- The rear plate of a gripper's sliding jaw. It carries the rear pair of linear bushings, so the jaw can't tip.
- Datum: the gripper's mounting face, z up; y from the middle.
- Guide rods: y = ±85, z = −52. Each bushing has a 40 mm pilot, a 48 mm square flange 8 mm thick and four M5 × 18 screws on a 36 mm square. It must be able to shift slightly until the rods have lined it up.
- Frame beams: inner faces at y = ±115, undersides at z = −92. The plate slides past them.
- Two aluminium ribs, 6 mm thick, at y = ±145 join it to the front of the jaw. Their edges start at z = −117 and run down.
- A hex key must reach a screw in front, at y = 0, z = −52.
- Load: 1.2 kN vertically at each bushing.
- 300 a year.

The bushings sit between the frame's beams and the ribs lie below them, so the plate is T-shaped, upside down. The upper part is 224 mm wide and passes between the beams with 3 mm on each side. The foot is 310 mm wide and starts at z = −105, 13 mm under them.

It is laser-cut from 10 mm 5052-H32, which welds well to the aluminium ribs. The foot ends at z = −205, which gives each rib 88 mm of seam.

Thickness comes from the M5 screws. Past the 8 mm flange, 10 mm of an M5 × 18 remains, and 10 mm of plate gives twice the screw's diameter in thread.

The bushing holes are 41 mm for a 40 mm pilot, so the pilot has 0.5 mm of room all round and the bushing can shift within its screws' play until they are tightened. A 26 mm hole in the middle lets the key through.

The model, in OpenSCAD:

```openscad
// Jaw back. Holds the rear pair of bushings; a key passes through it to the screw in front.
//
// Drawn flat: x is the gripper's y and y its z, from the same datum. z points to the front of the jaw; the ribs meet the face at z = 0.

$fn = 96;

// Four points, dx and dy to each side of x, y.
function corners(dx, dy, x = 0, y = 0) =
    [for (i = [-1, 1], j = [-1, 1]) [x + i * dx, y + j * dy]];

HAND_Y = 155;
HAND_BEAM = [40, 80];
HAND_PLATE_T = 12;
HAND_Z = -HAND_PLATE_T - HAND_BEAM[1] / 2;   // the middle of the beams: guide rods and the screw in front
GUIDE_Y = 85;
BUSHING_D = 40;
JAW_T = 10;
JAW_TOP = -105;
JAW_BACK_LOW = -205;
BUSHING_BOLTS = corners(18, 18);

HAND_INNER = HAND_Y - HAND_BEAM[0];
JAW_GUIDES = [for (s = [-1, 1]) [s * GUIDE_Y, HAND_Z]];
JAW_BUSHING_BOLTS = [for (guide = JAW_GUIDES, bolt = BUSHING_BOLTS) guide + bolt];
low = JAW_BACK_LOW;
middle = 26;
eps = 0.1;

function unit(v) = v / norm(v);

// The arc that rounds a square corner at p; u and v point along its sides.
function corner_arc(p, u, v, radius) =
    let (steps = $fn / 4)
    [for (i = [0 : steps])
        let (a = 90 * i / steps)
        p + radius * (u * (1 - sin(a)) + v * (1 - cos(a)))];

// A polygon with square corners; the third number rounds each corner.
module outline(points) {
    n = len(points);
    xy = [for (p = points) [p[0], p[1]]];
    polygon([
        for (i = [0 : n - 1])
            let (
                u = unit(xy[(i + n - 1) % n] - xy[i]),
                v = unit(xy[(i + 1) % n] - xy[i])
            )
            each corner_arc(xy[i], u, v, points[i][2])
    ]);
}

// An outline that is symmetric about x = 0, from its right half.
function both_sides(points) = concat(
    points,
    [for (i = [len(points) - 1 : -1 : 0]) [-points[i][0], points[i][1], points[i][2]]]
);

// Through holes in a plate.
module holes(diameter, points) {
    for (p = points)
        translate([p[0], p[1], -JAW_T - eps])
            cylinder(d = diameter, h = JAW_T + 2 * eps);
}

difference() {
    translate([0, 0, -JAW_T])
        linear_extrude(height = JAW_T)
            outline(both_sides([
                [HAND_Y, low, 10],
                [HAND_Y, JAW_TOP, 10],
                [HAND_INNER - 3, JAW_TOP, 6],
                [HAND_INNER - 3, HAND_Z + 33, 8]
            ]));
    holes(BUSHING_D + 1, JAW_GUIDES);
    holes(5, JAW_BUSHING_BOLTS);
    holes(middle, [[0, HAND_Z]]);
}
```
